A hatch in a boat's 3 mm glass-laminate deck is held by 15 M5 screws in blind rivet nuts, and this part backs the nuts from below. The datum is the middle of the opening's fore edge. The opening is 473 mm long, 384 wide at the fore edge and 505 at the aft one. The screws lie on a four-sided line with corners 203.6 mm to each side at 13 mm forward, and 267.2 mm to each side at 486 mm aft. The fore side has three equal spaces, the others four. The nuts have 7 mm bodies and grip 4 to 6.5 mm in all. A bulkhead stands 33 mm forward. Each screw pulls up to 350 N against the gasket, in salt air. The yearly number is 40.

The 3 mm deck alone is thinner than the nuts can grip, so they need metal to clamp on. A 3 mm ring with the 3 mm deck makes 6 mm, inside the nuts' grip. Under a nut's collar, 350 N on about 32 mm² is 11 MPa, which aluminium bears easily.

The ring is laser-cut from 5052-H32 sheet, which stands salt air, then anodised. As one closed piece it also stiffens the deck's edge between screws up to 136 mm apart, and its holes fix the nuts' pattern.

The band is 16 mm wide, with the 7 mm holes on its middle line, so 4.5 mm of metal is left on each side. Outer corners of 8 mm radius keep that round the corner screws. Its inner edge stays 5 mm back from the opening, out of the way of hands and equipment. Its fore edge is 12 mm from the bulkhead.

The part in CadQuery (millimetres):

```python
"""Fore hatch ring. y runs aft, and the middle of the opening's fore edge is at (0, 491); z runs up from the ring's underside."""

import math
import cadquery as cq


def rounded(corners, radius, thickness):
    return cq.Workplane("XY").polyline(corners).close().extrude(thickness).edges("|Z").fillet(radius)


COVERS = {"Fore": (465, 990, 215, 282), "Mid": (1165, 1700, 300, 300), "Aft": (1720, 2850, 300, 300)}  # ends and half widths
SEAL_WIDTH = 26
RING_T = 3
RING_WIDTH = 16
RIVET_HOLE = 7
HATCH_PITCH = 137  # most between two screws


def cover_corners(name, inset):
    y0, y1, b0, b1 = COVERS[name]
    slope = (b1 - b0) / (y1 - y0)
    edge = inset * math.hypot(1, slope)
    port = [(b0 + slope * inset - edge, y0 + inset), (b1 - slope * inset - edge, y1 - inset)]
    return port + [(-x, y) for x, y in port[::-1]]


def hatch_screws(name):
    corners = [cq.Vector(*c) for c in cover_corners(name, SEAL_WIDTH / 2)]
    sides = [(a, b, math.ceil((b - a).Length / HATCH_PITCH)) for a, b in zip(corners, corners[1:] + corners[:1])]
    return [(a + (b - a) * (k / count)).toTuple()[:2] for a, b, count in sides for k in range(count)]


name = "Fore"

band = rounded(cover_corners(name, (SEAL_WIDTH - RING_WIDTH) / 2), 8, RING_T).cut(
    rounded(cover_corners(name, (SEAL_WIDTH + RING_WIDTH) / 2), 15, RING_T)
)
holes = cq.Workplane("XY").pushPoints(hatch_screws(name)).circle(RIVET_HOLE / 2).extrude(RING_T)

result = band.cut(holes)
```
